- Stands between a guide block and the plate of a robot carriage, and holds the hydraulic buffer that stops the carriage at the end of its track.
- Datum: the block's centre; z along the travel, outward.
- Block below and plate above are 82 mm apart. Both take four M12 screws, 100 mm apart across the travel and 80 along it.
- Buffer: M45 x 1.5 body 145 mm long, 75 mm stroke, head 40 mm across and 10 long, two lock rings 57 x 10. Its axis is at mid-height, and its extended head ends at z = 70.
- A fixed post 50 mm in diameter pushes the head in, with up to 29 kN.
- The next spacer begins 220 mm behind the datum.
- 240 a year.

The buffer's stroke has to fit into the same block that carries the carriage, so the head goes inside it. I saw an S235 flat to 132 x 140 mm, bore it on the lathe and face it to 82 mm.

From the front comes a pocket of 60 mm, 97 deep: 10 for the lock ring, 2 clear, 75 of stroke and 10 for the head. The post follows the head in, with 5 mm of room all round.

Behind it a 45.5 mm bore lets the buffer's thread through 43 mm of solid wall, which the two rings clamp. The bore's mouth has a 0.6 mm chamfer, so the front ring bears on π/4 × (57² - 46.7²) = 839 mm², and 29 kN press with 35 MPa.

The four 13.5 mm screw holes run the full height and keep 13 mm of steel to the pocket. Above and below it, 11 mm remain.

CAD program (OpenSCAD, mm):

```openscad
// Buffer spacer.

$fn = 96;
eps = 0.01;

edge = 0.6;  // chamfer
clearance = 13.5;  // M12
seat_z = 320;
block_h = 60;
block_screws = [80, 100];
carriage_t = 40;
carriage_z = 501;
seat_depth = 1;
spacer = [140, 132, carriage_z - carriage_t + seat_depth - seat_z - block_h];
buffer_d = 45;
buffer_stroke = 75;
buffer_head = [40, 10];
buffer_ring = [57, 10];
buffer_pocket_d = 60;

buffer_pocket_depth = buffer_head[1] + buffer_stroke + 2 + buffer_ring[1];
buffer_seat = spacer[0] / 2 - buffer_pocket_depth;

// Stepped bore with a chamfer at each outside corner
module buffer_bore() {
    r = (buffer_d + 0.5) / 2;
    pocket_r = buffer_pocket_d / 2;
    top = spacer[0] / 2;
    rotate_extrude()
        polygon([
            [0, -top - eps],
            [r + edge, -top - eps],
            [r + edge, -top],
            [r, -top + edge],
            [r, buffer_seat - edge],
            [r + edge, buffer_seat],
            [pocket_r, buffer_seat],
            [pocket_r, top - edge],
            [pocket_r + edge, top],
            [pocket_r + edge, top + eps],
            [0, top + eps]
        ]);
}

module buffer_spacer_holes() {
    for (x = [-1, 1] * block_screws[1] / 2, z = [-1, 1] * block_screws[0] / 2)
        translate([x, 0, z])
            rotate([90, 0, 0])
                cylinder(d = clearance, h = spacer[2] + 2 * eps, center = true);
}

difference() {
    cube([spacer[1], spacer[2], spacer[0]], center = true);
    buffer_bore();
    buffer_spacer_holes();
}
```
